- Right grip of an autoclave's lid, and cover for lock and steam vent. Distances run out from the lid's axis, heights from the lock shaft.
- Bracket: 60 mm wide, top at 12.5 mm; M5 screws from below at 172 mm, 9 mm either side of the middle.
- Lid: domed, 148 mm radius, 140 °C.
- Vent: 112 mm out, 29.5 mm behind the middle, on a raised flat of the lid, 25 mm across at 35.5 mm high, with 45° flanks. Its steam must miss the hand.
- Bolt: 30.3 to 38.3 mm behind the middle, 101 to 196 mm out with its 6 mm slide, up to 49.2 mm high at the vent.
- Lock block in front: boss 146 to 167.5 mm out, ±5.5 mm high. Lever 49.5 mm before the middle, pushed in 2.5 mm.
- Lower handle: top at −11 mm. Its stop rib, 144 to 181 mm out, top at −7 mm, must reach the block.
- Turning: 50 N per hand.
- 2,000 a year.

This grip sits on a 140 °C bracket beside a steam vent. I mould it in PBT-GF30, stiff when hot and a poor conductor, as a hood with 3 mm walls.

- **Steam:** a wall 129 mm out stands between vent and hand and ends 0.8 mm above the lid's dome. The nose is open, so steam leaves toward the lid's middle. A slot about 10 mm wide lets the bolt through the wall; what leaks there must be tested.
- **Fixing:** two bosses with M5 inserts and two lengthwise ribs stand on the bracket.
- **Width:** 92 mm. The front wall is 46 mm from the middle, which leaves 1 mm behind the lever when it is pushed in.
- **Front window:** it clears the block's boss, and runs out to 183 mm so that the stop rib passes under the wall and meets the block.
- **Clearances:** 2 mm from the shell to the lid's dome and 2 mm above the lower handle. Cut to the dome alone, the walls would miss the vent's raised flat by only 0.3 mm at the rear wall and 0.2 mm at the steam wall, and the screws alone have 0.25 mm of play. Both edges are therefore cut back to clear the flat by 0.8 mm.
- **Grip:** scoops about 4 mm deep in both sides take the thumb.
- **Fingers:** the hood is open below, and the bracket's edges lie only 2 mm above its rim. Without a floor, fingers that lift the lid can touch steel at about 100 °C. I ask for the floor as a moulding of its own in PBT-GF30: 1.5 mm thick, flush with the rim, 0.5 mm under the bracket's edges, 2 mm clear of the lid, and cut out for the lock block and the stop rib. Catches in the walls would be undercuts in the mould, so two more bosses with M5 inserts, 198 mm out and clear of the bracket, hold it. Its screws are M5 x 12, countersunk and of nylon, so that no metal meets the fingers; pads 4 mm thick take their heads. The lid must not be used without this floor, and how warm the floor gets must be tested.

The model, in CadQuery:

```python
"""Lock handle."""

from math import radians, sqrt, tan
import cadquery as cq

WALL, DRAFT = 3, 0.6  # mouldings
TAPER = tan(radians(DRAFT))
LID_R = 148
LID_TOP = 39.5
LID_FLAT = 22
CROWN_R = 800
SHOULDER_R = 26
LID_TURN = 30
CROWN_Z = LID_TOP - CROWN_R
SHOULDER = (LID_R - SHOULDER_R, CROWN_Z + sqrt((CROWN_R - SHOULDER_R) ** 2 - (LID_R - SHOULDER_R - LID_FLAT) ** 2))
HANDLE_HALF = 46
HANDLE_X = 205.5
NOSE_X = 97
HOOD_Z = -9
HOOD = [(85, 55.2), (105, 54.5), (128, 53), (147, 48.5), (160, 41), (173, 34), (190, 30.5), (205, 30.5), (222, 27.5)]  # radius, height
LID_GAP = 2
INSERT_D = 6
INSERT_L = 8
BOSS_D = 11.5
RIB_Y = 19.5
BAFFLE_X = 129
BAFFLE_GAP = 0.8
LID_BRACKET = dict(half=30, web=12.5, screws=[(172, -9), (172, 9)])
VENT_X, VENT_Y, VENT_Z, SEAT_R = 112, 29.5, 35.5, 12.5  # the vent's raised flat
FLOOR_SCREWS, FLOOR_SEAT = [(198, -9), (198, 9)], HOOD_Z + 4  # for the floor that keeps fingers off the hot bracket
LOCK_X = 162
CHEEK = LID_BRACKET["half"]
BOLT_T = 8
BOLT_PLAY = 0.3
BOLT_Z = -CHEEK - BOLT_PLAY - BOLT_T


def revolved(profile):
    points = [(0, profile[0][1]), *[(d / 2, z) for d, z in profile], (0, profile[-1][1])]
    return cq.Workplane("XZ").polyline(points).close().revolve(360, (0, 0, 0), (0, 1, 0))


def rod(d, z0, z1, slope=0.0):
    """A cylinder, or a cone of diameter d at z0 whose radius grows by slope on the way to z1."""
    return revolved([(d, z0), (d + 2 * slope * abs(z1 - z0), z1)])


def across(points, y0, y1):
    """A side view (x, z), drawn out from y0 to y1."""
    return cq.Workplane("XZ", origin=(0, y0, 0)).polyline(points).close().extrude(y0 - y1)


def dome(inset, bottom):
    """The lid's crown, shoulder and skirt as a solid, inset from the outside."""
    r, top = LID_R - inset, LID_TOP - inset
    centre = cq.Vector(*SHOULDER)
    knuckle = centre + (centre - cq.Vector(LID_FLAT, CROWN_Z)).normalized() * (SHOULDER_R - inset)
    return (
        cq.Workplane("XZ")
        .moveTo(LID_FLAT, top)
        .lineTo(0, top)
        .lineTo(0, bottom)
        .lineTo(r, bottom)
        .lineTo(r, SHOULDER[1])
        .radiusArc((knuckle.x, knuckle.y), inset - SHOULDER_R)
        .radiusArc((LID_FLAT, top), inset - CROWN_R)
        .close()
        .revolve(360, (0, 0, 0), (0, 1, 0))
        .rotate((0, 0, 0), (0, 0, 1), 2 * LID_TURN)
    )


def handle_plan(start, end, bulge, inset, z0, z1, full):
    """A handle seen from above, drafted from its full size at the height full."""
    sections = []
    for z in (z0, z1):
        less = inset + (z - full) * TAPER
        half, tip = HANDLE_HALF - less, end - less
        outline = (
            cq.Workplane("XY", origin=(0, 0, z))
            .moveTo(tip, half)
            .lineTo(start + less, half)
            .lineTo(start + less, -half)
            .lineTo(tip, -half)
            .threePointArc((tip + bulge, 0), (tip, half))
            .close()
        )
        face = cq.Face.makeFromWires(outline.val())
        corners = [v for v in face.Vertices() if v.X > tip - 1]
        sections.append(face.fillet2D(6.5 - less, corners).outerWire())
    return cq.Workplane(obj=cq.Solid.makeLoft(sections, True))


def hood(inset):
    """The upper handle as a solid, inset from its outside; inset, it is open below and at the nose."""
    line = cq.Edge.makeSpline([cq.Vector(*q) for q in HOOD])
    crest = []
    for i in range(13):
        point, along = line.positionAt(i / 12), line.tangentAt(i / 12)
        crest.append((point.x + along.y * inset, point.y - along.x * inset))
    top = (
        cq.Workplane("XZ")
        .spline(crest)
        .lineTo(crest[-1][0], -30)
        .lineTo(crest[0][0], -30)
        .close()
        .revolve(80, (0, 0, 0), (0, 1, 0))
        .rotate((0, 0, 0), (0, 0, 1), -40)
    )
    scoop = revolved([(16 + inset, 15 - inset), (20 + 2 * inset, 17 - inset / 2), (21 + 2 * inset, 40)])
    notch = rod(15 + 2 * inset, -15, 40, 2 * TAPER)
    p = handle_plan(NOSE_X - 3 * inset, HANDLE_X, 9, inset, HOOD_Z - inset, 60, HOOD_Z).intersect(top)
    p = p.faces(">Z").edges().filter(lambda e: e.Center().x > NOSE_X + 2).fillet(4.5 - inset)
    for y in (HANDLE_HALF + 6, -HANDLE_HALF - 6):  # thumb scoops
        p = p.cut(scoop.translate((193, y, 0)))
    return p.cut(notch.translate((HANDLE_X + 12, 0, 0)))  # notch in the end


def lid_room():
    """What an upper handle leaves free for the lid."""
    edge = 2 * (LID_R + LID_GAP)
    return (
        dome(-LID_GAP, SHOULDER[1] - 1)
        .union(revolved([(edge + 0.6, -15), (edge, SHOULDER[1] - 1)]))
        .union(across([(80, 20), (102.5, 20), (102, 45), (80, 45)], -60, 60))
    )


def vent_room():
    """The vent's raised flat with its 45 degree flanks, grown by BAFFLE_GAP all round."""
    r = SEAT_R + BAFFLE_GAP * tan(radians(22.5))
    return revolved([(2 * r + 14, -7), (2 * r, 0)]).translate((VENT_X, VENT_Y, VENT_Z + BAFFLE_GAP))


def boss(face, roof):
    """A boss for an M5 heat-set insert, hanging from the roof down to face."""
    return (
        rod(BOSS_D, face, roof + 3 * WALL, TAPER)
        .cut(rod(INSERT_D, face, face + INSERT_L))
        .cut(rod(INSERT_D - 0.2, face + INSERT_L, roof, -2 * TAPER))
    )


def rib(x0, x1, y, thick, z0, z1):
    growth = 2 * (z1 - z0) * TAPER
    return (
        cq.Workplane("XY", origin=((x0 + x1) / 2, y, z0))
        .rect(x1 - x0, thick)
        .workplane(offset=z1 - z0)
        .rect(x1 - x0 + growth, thick + growth)
        .loft()
    )


def upper_handle():
    web = LID_BRACKET["web"]
    middle = hood(WALL / 2)

    # the bolt passes
    passage = rib(BAFFLE_X - 5, BAFFLE_X + 5, -BOLT_Z - BOLT_T / 2, BOLT_T + 1.4, 0, 60).mirror("XY", (0, 0, 30))
    baffle = (
        rib(BAFFLE_X - 0.8, BAFFLE_X + 0.8, 0, 2 * HANDLE_HALF, 25, 60)
        .cut(dome(-BAFFLE_GAP, 0))
        .cut(vent_room())
        .cut(passage)
        .intersect(middle)
    )

    # ribs and bosses
    inside = rib(BAFFLE_X + 0.5, 220, -RIB_Y, 1.6, web, 60).union(rib(BAFFLE_X + 0.5, 220, RIB_Y, 1.6, web, 60))
    for x, y in LID_BRACKET["screws"]:
        inside = inside.union(boss(web, 31).translate((x, y, 0)))
    for x, y in FLOOR_SCREWS:
        inside = inside.union(boss(FLOOR_SEAT, 27).translate((x, y, 0)))
    inside = inside.intersect(middle)

    return hood(0).cut(hood(WALL)).union(inside).cut(lid_room()).cut(vent_room()).union(baffle)


LOCK_WINDOW = [(130, HOOD_Z - 5), (183.3, HOOD_Z - 5), (183, -2.2), (LOCK_X + 6, -2.2), (LOCK_X + 5.8, 2.4), (LOCK_X + 2.4, 5.8), (130, 5.8)]

result = upper_handle().cut(across(LOCK_WINDOW, -60, -40))
```
